Each robot has three identical pivots in its levelling links, and each needs a pin: 1,800 a year. Take the carrier's flat face as z 0, with the link on the positive side.

The carrier is 64 or 79 mm thick. It has an H7 bore, Ø72 and 24 deep, for the pin's head, and can be reached with a key from its back. In the link's eye sit a shaft seal for Ø50, from z 6.5 to 14.5, and two taper roller bearings of 40 mm bore. Their inner rings together fill z 16.75 to 52.75 and are clamped by a washer on the pin's end.

The link pulls with up to 10 kN at z 32, swinging to and fro in every cycle for years. Play at the pin tilts the load. The eye is greased and closed. The pin must come out again when a bearing is changed.

The pin overhangs, and any looseness shows at the load. Its head, Ø71.96 and 24 mm long, has 0.04 to 0.07 mm of play in the H7 bore, so that it comes out again; the bore only centres it. What holds it still is six M8 screws from the carrier's back, in threads on Ø52 in the head's back face, which clamp it on the bore's floor. At 17 kN each and a friction of 0.15 they hold 15 kN, against the link's 10.

Strength is no problem. At the carrier's face 10 kN × 32 mm is 320 N m, or 26 MPa in Ø50. The bearings and the seal set the diameters: a Ø50 land up to z 16.75, whose shoulder stops the first inner ring, then Ø40.025, so that both rings sit tight. The pin ends at z 52.25, half a millimetre short of the outer ring, so the washer clamps the rings and not the pin. An M10 thread, 20 deep, takes its screw.

I turn it from 42CrMo4, which lets the land be hardened under the seal's lip. All seats are turned in one chucking, so that they run true to each other, and then ground.

The part in FreeCAD (millimetres):

```python
"""Link pin."""

import math
import FreeCAD as App
import Part
from FreeCAD import Vector


def polar(radius, angle):
    return radius * math.cos(math.radians(angle)), radius * math.sin(math.radians(angle))


def ring(d, count, first=0):
    return [polar(d / 2, first + 360 * k / count) for k in range(count)]


BEARING_BORE, BEARING_TOTAL, BEARING_INNER = 40, 19.75, 18
SEAL_SHAFT = 50
PLAY = 0.04
GRIP = 0.025

PIN_HEAD, PIN_SUNK, PIN_SCREWS = 72, 24, ring(52, 6, 30)
PIVOT_SHOULDER = 15
PIVOT_BACK = PIVOT_SHOULDER + 2 * BEARING_TOTAL
PIVOT_SETBACK = BEARING_TOTAL - BEARING_INNER
PIN_TIP, PIN_SEAT = PIVOT_BACK - PIVOT_SETBACK - 0.5, BEARING_BORE + GRIP

head, land, shoulder = (PIN_HEAD - PLAY) / 2, SEAL_SHAFT / 2, PIVOT_SHOULDER + PIVOT_SETBACK
profile = [
    (0, -PIN_SUNK),
    (head - 1, -PIN_SUNK),
    (head, 1 - PIN_SUNK),
    (head, 0),
    (land, 0),
    (land, shoulder - 1.5),
    (land - 0.8, shoulder),
    (PIN_SEAT / 2, shoulder),
    (PIN_SEAT / 2, PIN_TIP - 1),
    (PIN_SEAT / 2 - 1, PIN_TIP),
    (0, PIN_TIP),
]
wire = Part.makePolygon([Vector(r, 0, z) for r, z in profile + profile[:1]])
piece = Part.Face(wire).revolve(Vector(0, 0, 0), Vector(0, 0, 1), 360)

tools = [Part.makeCylinder(8 / 2, 17 + 0.5, Vector(x, y, -PIN_SUNK - 0.5)) for x, y in PIN_SCREWS]
tools.append(Part.makeCylinder(10 / 2, 20 + 0.5, Vector(0, 0, PIN_TIP - 20)))

result = piece.cut(tools)
Part.show(result)
```
